Design the fixed axle on which a gripper's synchronising pinion swings through 115°, once each way per cycle, in grease. Heights are from the floor of the pocket in the aluminium body: below it is an 8 mm hole, 9 mm deep; the pinion, 8 mm long with an 8 mm bore, must run with its lower face 1 mm above; and a cover with an 8 mm socket from 9.3 to 11.8 mm centres itself on the axle's top. When a finger is blocked, the two racks together push the pinion sideways with 330 N. The yearly need is 2,000.

The cover only centres itself on the top, so the axle has to stand as a cantilever from the body. Its foot is 8.03 mm, pressed 8 mm deep into the 8 mm hole, and a 12 mm collar stops it on the floor. The collar is 1 mm thick and so sets the pinion's height and serves as its thrust face.

The journal is 7.97 mm, which gives the pinion 0.03 mm of play. Small swings in grease wear a soft pin on one side, so it is 420 stainless, hardened to 52 HRC. Journal and foot are ground in one holding, to share one axis.

The wheel needs room beside the collar, hence two reliefs, 1 mm wide and 7.5 mm at the root. The lower one is the weak section: 330 N × 5.5 mm over 41 mm³ is 44 MPa, far below what the steel bears.

The top ends at 11.5 mm, 0.3 mm short of the socket's floor.

The model, in FreeCAD:

```python
"""Pinion axle. The collar stands on the pocket's floor at z = 0 and carries the pinion."""

import FreeCAD as App
import Part
from FreeCAD import Vector

EDGE = 0.3                      # broken edges and small lead-ins
LEAD = 0.5                      # lead-ins of bores and shaft ends
PINION_W = 8
AXLE, AXLE_PLAY, AXLE_GRIP = 8, 0.03, 0.03                  # the pinion runs on the journal; the foot is pressed into the body
AXLE_FOOT = 8
COLLAR_D = 12
COLLAR_T = 1
AXLE_D, FOOT_D = AXLE - AXLE_PLAY, AXLE + AXLE_GRIP
RELIEF_R, RELIEF_ROOT = 0.5, 7.5                            # run-outs for the grinding wheel
WAVE_GAP = 1
LID_SOCKET = 2.5                                            # depth of the cover's socket, which centres on the axle's top
PILOT_L = 0.7
AXLE_L = PINION_W + WAVE_GAP - PILOT_L + LID_SOCKET - EDGE  # above the collar


def rims(part, d, z):
    """The round edges of that diameter at that height."""
    return [e for e in part.Edges if isinstance(e.Curve, Part.Circle)
            and abs(2 * e.Curve.Radius - d) < 1e-3 and abs(e.Curve.Center.z - z) < 1e-3]


axle = Part.makeCylinder(FOOT_D / 2, AXLE_FOOT, Vector(0, 0, -AXLE_FOOT))
axle = axle.fuse(Part.makeCylinder(AXLE_D / 2, COLLAR_T + AXLE_L))
for z in (-RELIEF_R, COLLAR_T + RELIEF_R):
    axle = axle.cut(Part.makeTorus(RELIEF_ROOT / 2 + RELIEF_R, RELIEF_R, Vector(0, 0, z)))
axle = axle.fuse(Part.makeCylinder(COLLAR_D / 2, COLLAR_T)).removeSplitter()
axle = axle.makeChamfer(LEAD, rims(axle, FOOT_D, -AXLE_FOOT))
axle = axle.makeChamfer(EDGE, rims(axle, AXLE_D, COLLAR_T + AXLE_L))

result = axle
Part.show(result)
```
